- Connects the right side of a robot's top hatch to a hidden pivot below the hood. The hatch opens by 95°.
- Datum: the pivot axis, at the outer face of the fixed hinge ear. Distances run to the rear, up, and inward to the machine's centre.
- Pivot: M10 bolt; the arm turns outside the ear on a 2 mm washer.
- Hatch, shut: its underside passes 49 mm above the axis and falls to the rear at 6.8°. Rivets of 4.8 mm are 14 mm inward, at 110, 230 and 335 mm to the rear.
- Obstacle: a fixed ledge, 1.9 mm thick, ends 55 mm to the rear, with its lower edge 36 mm up and its upper edge 38 mm up. The arm has to pass round it, and may rest on it when fully open.
- A 2.5 mm check rope hooks in at least 300 mm to the rear and takes the load of the open hatch.
- Pivot friction: 6 N m.
- Damp air. 250 a year.

The ledge lies between pivot and hatch, so a straight arm can't work. The arm drops from the pivot, curves under the ledge and comes up behind it.

The curve is centred on the pivot, with an inside radius of 74 mm. The ledge's upper edge is its farthest point, √(55² + 38²) = 67 mm from the axis, so 7 mm stay free inside the curve. Left square, the front corner of the upright flange behind it would lie 68 mm from the axis and pass with only 1 mm. Play in the pivot and the folds of the hood can use that up, and the arm would scrape on the ledge. This corner is therefore bevelled by 5 mm: its nearest point lies √(66² + 22²) = 69.6 mm from the axis, which leaves over 2 mm. The straight leg points 61° below the horizontal when shut. After 95° its edge reaches the ledge.

The neck is 22 mm wide in 3.04 mm stainless 304: 6,000 N mm/245 mm³ = 24 MPa. It is laser-cut in one with the rest, and a single fold makes the foot under the hatch, 34 mm wide with three 4.9 mm rivet holes. The upright flange beside it is 24 mm deep and stiffens it. A 5 mm hole near its rear end takes the rope.

CAD program (FreeCAD, mm):

```python
"""Right arm, built as its left twin and mirrored.

The origin is the hood's, not the pivot: x runs to the machine's left, y to the rear and z up.
The hood's frame leans 1.3° forward, and its origin lies 17.5 mm above the machine's.
The pivot axis meets the ear's outer face at (-118, -170, 748).
"""

import math
import FreeCAD as App
import Part
from FreeCAD import Vector

SKIN = 1.9
SHEET = 3.04
RIVET_HOLE = 4.9
CROWN = (218, -137, 789)
ROOF_FALL = 6.8
ROOF_FLANGE = 22
HATCH_GAP = 4
PIVOT_Y, PIVOT_Z, HATCH_OPEN = -170, 748, 95  # hidden hinge
EAR_X = 118
NECK_IN = 74
NECK_OUT = 96
ARM_END_Y = 200
ARM_FOOT = 34
ROPE_HOLE = 5
ROPE_ARM_Y = 186
ROPE_DROP = 15
ARM_RIVETS = [(104, y) for y in (-60, 60, 165)]

FALL = math.radians(ROOF_FALL)
ROOF_FRONT = Vector(*CROWN)
ROOF_NORMAL = Vector(0, math.sin(FALL), math.cos(FALL))
ROOF_ALONG = Vector(0, math.cos(FALL), -math.sin(FALL))  # down the slope, to the rear


def above(height, x, y):
    """The place straight above a point of the plan, on the plane at this height square to the roof."""
    return Vector(x, y, ROOF_FRONT.z - (y - ROOF_FRONT.y) * math.tan(FALL) + height / math.cos(FALL))


def polygon(points):
    return Part.Face(Part.makePolygon(points + points[:1]))


def polar(r, angle):
    """A step from the pivot, in the arm's upright plane."""
    return Vector(0, r * math.cos(math.radians(angle)), r * math.sin(math.radians(angle)))


HATCH_FACE = HATCH_GAP + SKIN
ARM_RIVET_PLACES = [above(HATCH_FACE, *p) for p in ARM_RIVETS]
ARM_X = EAR_X + 2 + SHEET
LEDGE = above(0, 0, ROOF_FRONT.y + ROOF_FLANGE) - ROOF_NORMAL * SKIN
LEG_ANGLE = math.degrees(math.atan2(LEDGE.z - PIVOT_Z, LEDGE.y - PIVOT_Y)) - HATCH_OPEN
ROPE_EYE = above(HATCH_FACE - SKIN - ROPE_DROP, ARM_X, ROPE_ARM_Y)


def make_left_arm():  # goose neck of the hatch
    seat = HATCH_FACE - SKIN
    start, low = PIVOT_Y + NECK_IN - 8, seat - 24
    bend = 2 * SHEET  # outer radius
    bend_x = ARM_X - bend

    top = polygon([
        above(seat, bend_x, start),
        above(seat, ARM_X - ARM_FOOT, start),
        above(seat, ARM_X - ARM_FOOT, ARM_END_Y),
        above(seat, bend_x, ARM_END_Y),
    ]).extrude(ROOF_NORMAL * -SHEET)

    # the bevel takes the flange's front corner clear of the ledge
    flange = polygon([
        above(seat - bend, ARM_X, ARM_END_Y),
        above(seat - bend, ARM_X, start),
        above(low + 5, ARM_X, start),
        above(low, ARM_X, start) + ROOF_ALONG * (5 / math.cos(FALL)),
        above(low, ARM_X, ARM_END_Y),
    ]).extrude(Vector(-SHEET, 0, 0))

    axis = above(seat - bend, bend_x, start)
    p = axis + ROOF_NORMAL * bend
    q = above(seat, bend_x, ARM_END_Y)
    inward = ROOF_NORMAL * SHEET
    corner = polygon([p, q, q - inward, p - inward]).revolve(axis, ROOF_ALONG, 90)

    pivot = Vector(ARM_X, PIVOT_Y, PIVOT_Z)
    leg_side = polar(NECK_OUT - NECK_IN, LEG_ANGLE - 90)
    middle = (LEG_ANGLE + 13) / 2
    a = pivot + leg_side
    b = pivot + polar(NECK_OUT, LEG_ANGLE) + leg_side
    c = pivot + polar(NECK_OUT, LEG_ANGLE)
    d = pivot + polar(NECK_OUT, 13)
    e = pivot + polar(NECK_IN, 13)
    f = pivot + polar(NECK_IN, LEG_ANGLE)
    g = pivot + polar(15, LEG_ANGLE)
    h = pivot + polar(15, LEG_ANGLE - 90)
    outline = Part.Wire([
        Part.LineSegment(a, b).toShape(),
        Part.LineSegment(b, c).toShape(),
        Part.Arc(c, pivot + polar(NECK_OUT, middle), d).toShape(),
        Part.LineSegment(d, e).toShape(),
        Part.Arc(e, pivot + polar(NECK_IN, middle), f).toShape(),
        Part.LineSegment(f, g).toShape(),
        Part.Arc(g, pivot + polar(15, LEG_ANGLE + 135), h).toShape(),
        Part.LineSegment(h, a).toShape(),
    ])
    neck = Part.Face(outline).extrude(Vector(-SHEET, 0, 0))

    arm = top.multiFuse([corner, flange, neck]).removeSplitter()
    holes = [Part.makeCylinder(RIVET_HOLE / 2, 16, place - ROOF_NORMAL * 8, ROOF_NORMAL) for place in ARM_RIVET_PLACES]
    holes.append(Part.makeCylinder(ROPE_HOLE / 2, 16, ROPE_EYE - Vector(8, 0, 0), Vector(1, 0, 0)))
    holes.append(Part.makeCylinder(10.3 / 2, 16, pivot - Vector(8, 0, 0), Vector(1, 0, 0)))
    for hole in holes:
        arm = arm.cut(hole)
    return arm


result = make_left_arm().mirror(Vector(0, 0, 0), Vector(1, 0, 0))
Part.show(result)
```
